On the front of each plug-in surge unit, staff read its state from two coloured flags, one above the other. We need the clear pane over them.

- The unit's front wall is 1.6 mm thick. The visible area is 7.2 mm high and 3 mm wide at its outer face, half for each flag. The opening through the wall may follow your shape.
- The flags slide up and down 0.25 mm behind the wall's inner face, so nothing may stand out there.
- The outside should be flush, as the unit passes through a panel cover.
- The pane can be fitted from either side before the housing is closed. It must stay in for the unit's life, with live parts behind it.
- A thumb pushing the unit home may bear on it with up to 80 N.

Indoors, −25 to +70 °C. Four units a product make 240,000 panes a year.

With flags 0.25 mm behind the wall, there is no room for a rim or clips inside, and the outside must be flush. The pane is therefore exactly as thick as the wall, 1.6 mm, and is held by its edges alone.

Those edges slope by 8°. The pane measures 7.2 x 3 mm in front and about 7.65 x 3.45 mm behind. It goes in from inside and cannot fall out at the front.

A thumb pushes the other way, so the edges are bonded. They offer about 34 mm². Even if the whole 80 N fell on the pane, the bond would see 80 / 34 = 2.4 MPa, which is modest for an adhesive on plastic.

An opening of the pane's own size would leave the adhesive no room. On an 8° slope a film of only 0.05 mm would set the pane 0.05 / sin 8° = 0.36 mm back, through the 0.25 mm gap and against the flags. The housing's designer is therefore asked for an opening 0.1 mm larger than the pane on every side, 7.4 x 3.2 mm in front, with the same slope. The pane's back is still 0.25 mm too large each way to pass through it. The pane is bonded with its front and the wall's held against one flat PTFE plate, which keeps it flush and doesn't take the adhesive.

Polycarbonate is clear and tough, and the V0 grade suits a cover over live parts. Injection moulding gives both faces their gloss without polishing, and the sloping edges serve as draft.

The model, in FreeCAD:

```python
"""Window. A wedge that goes in from behind and is bonded there."""

import math

import FreeCAD as App
import Part
from FreeCAD import Vector

FRONT_WALL = 1.6
WINDOW_W = 3
WINDOW_H = 7.2
WINDOW_TAPER = 8

# Half sizes at the front (y = 0) and at the back (y = FRONT_WALL);
# the opening needs 0.1 more on every side for the adhesive
spread = FRONT_WALL * math.tan(math.radians(WINDOW_TAPER))
x_front, z_front = WINDOW_W / 2, WINDOW_H / 2
x_back, z_back = x_front + spread, z_front + spread

window = Part.makeWedge(
    -x_front, 0, -z_front, -z_back, -x_back,
    x_front, FRONT_WALL, z_front, z_back, x_back,
)

result = window
Part.show(result)
```
